- Leads a fan's air into the fins of a moving heat sink, inside a bench tube shaker.
- Datum: the fan's axis at the inner face of its bracket. The axis points 4° below level, towards the sink.
- Fan: 60 × 60 × 25 mm, on that face. Its lead leaves the front side, 20 mm below the axis and 4.5 mm from the bracket.
- Bracket: 1.5 mm steel, 132 mm wide, with its outer face within reach.
- Sink: its air passage is 102 mm wide and lies 7 to 29 mm above the axis. It orbits on a 1.5 mm radius, and its end comes within 61 mm of the bracket. It must never touch the duct.
- The deck's underside is 35 mm above the datum.
- Mains electrics stand nearby and runs go on overnight. The sink can reach 80 °C.
- 1,500 a year.

The duct has to enclose a square fan and deliver its air to a wide, low passage that never stands still. I chose injection-moulded ABS V0, a flame-retardant grade, because it sits beside mains electrics that run unattended.

- **Outlet:** 100 × 22 mm, from 7 to 29 mm above the axis, so it faces the fins. It ends 59 mm from the bracket, which leaves about 2 mm when the sink is nearest.
- **Mouth:** 106 × 64 mm. It is wider than the fan because the passage must narrow all the way to the outlet. The core then pulls out through the mouth without slides.
- **Wall:** 2 mm. The floor climbs at about 51°, so its outside is set lower to keep 2 mm measured square to the slope.
- **Lead:** a 9 × 9 mm notch in the mouth's front edge lets it out.
- **Fixing:** two bosses, 10 mm long and 61 mm either side of the axis, take 2.9 mm tapping screws through the bracket.

The part in CadQuery (millimetres):

```python
"""Air duct. Encloses the fan and aims its air at the fins, across the gap that the orbit needs.

Drawn standing on its mouth: the origin is the datum, z runs along the fan's axis towards the sink, y is up and the front is at -x.
"""

import cadquery as cq

DUCT = [(0, 106, 64, 0), (28, 104, 62, 0), (59, 100, 22, 18)]  # depth, clear width, clear height and rise of its sections
DUCT_WALL, DUCT_SCREWS, DUCT_BOSS, LEAD_NOTCH, LEAD_UP = 2, [(-61, 0), (61, 0)], 10, 9, -20


def revolved(profile, at):
    """Bodies turned about z from (radius, height) points."""
    body = cq.Workplane("XZ").polyline(profile).close().revolve(360, (0, 0), (0, 1)).val()
    return cq.Workplane("XY").pushPoints(at).eachpoint(lambda loc: body.moved(loc))


def rounded(width, height, r):
    """A rounded rectangle."""
    return cq.Sketch().rect(width, height).vertices().fillet(r)


def duct_form(wall):
    """The air's room, or with a wall the duct's outside; the steep floor needs more height for the same wall."""
    sections = [
        rounded(w + 2 * wall, h + (2 + lower) * wall, 2 + wall).moved(
            cq.Location(cq.Vector(0, rise - lower * wall / 2, z + later * wall))
        )
        for (z, w, h, rise), (later, lower) in zip(DUCT, ((0, 0), (0.5, 0), (0, 0.6)))
    ]
    return cq.Workplane("XY").placeSketch(*sections).loft(ruled=True)


def lead_notch():
    return cq.Workplane("XY").center(-DUCT[0][1] / 2, LEAD_UP).rect(8, LEAD_NOTCH).extrude(LEAD_NOTCH, taper=2)


flange = (
    cq.Workplane("XY")
    .placeSketch(rounded(2 * DUCT_SCREWS[1][0] + 10, 12, 4))
    .extrude(DUCT_WALL, taper=2)
)

duct = (
    duct_form(DUCT_WALL)
    .union(flange)
    .union(revolved([(0, 0), (3.3, 0), (3.1, DUCT_BOSS), (0, DUCT_BOSS)], DUCT_SCREWS))
    .cut(duct_form(0))
    .cut(lead_notch())
    .cut(revolved([(0, 0), (1.2, 0), (1.1, DUCT_BOSS), (0, DUCT_BOSS)], DUCT_SCREWS))
)

result = duct
```
